- Holds a gear down on a motor's upright shaft, under one M8 end screw.
- Datum: shaft axis and the gear's upper face.
- Gear: 22 mm bore, with a keyway whose corners reach 14.1 mm from the axis.
- Shaft end: 1 mm below the gear's face, with an M8 thread.
- A large gear wheel stands alongside. Its tooth tips come within 19 mm of the axis, and this part must slide past them when the motor is fitted.
- Housing ceiling: 11 mm above the gear's face.
- Load: the screw's clamping force; the drive reverses often. Runs in grease.
- 10 a year.

Two radii bound the outside: it must cover the keyway at 14.1 mm and pass the wheel's teeth at 19 mm. A 32 mm disc reaches 16 mm, so it bears 1.9 mm beyond the keyway and clears the teeth by 3 mm.

Height decides the screw seat. With a normal M8 cap head, 8 mm high, on a 6 mm washer, the stack would be 14 mm, and only 11 mm is free. The hole is therefore countersunk to 17.9 mm, and the screw ends flush.

The countersink takes 4.5 mm of the thickness. At 6 mm, a 1.5 mm cylindrical land is left round the 9 mm hole.

C45 is stronger than plain mild steel under the wedge of the screw head. The washer is turned and parted off from bar, with its upper edge broken by 0.5 mm.

The model, in CadQuery:

```python
"""End washer: its upper face lies on z = 0, and the gear's upper face on z = -6."""

import cadquery as cq

BREAK = 0.5
END_WASHER_D, END_WASHER_T, END_M = 32, 6, 8
CLEARANCE = {2.5: 2.9, 4: 4.5, 5: 5.5, 6: 6.6, 8: 9, 10: 11, 12: 13.5, 20: 22}  # ISO 273 medium
SUNK_HEAD = {5: (11.2, 3), 6: (13.44, 4), 8: (17.92, 5)}  # ISO 10642: head, key

washer = (
    cq.Workplane("XY")
    .circle(END_WASHER_D / 2)
    .extrude(-END_WASHER_T)
    .faces(">Z")
    .edges()
    .chamfer(BREAK)
    .faces(">Z")
    .workplane(origin=(0, 0, 0))
    .cskHole(CLEARANCE[END_M], SUNK_HEAD[END_M][0], 90)
)

result = washer
```
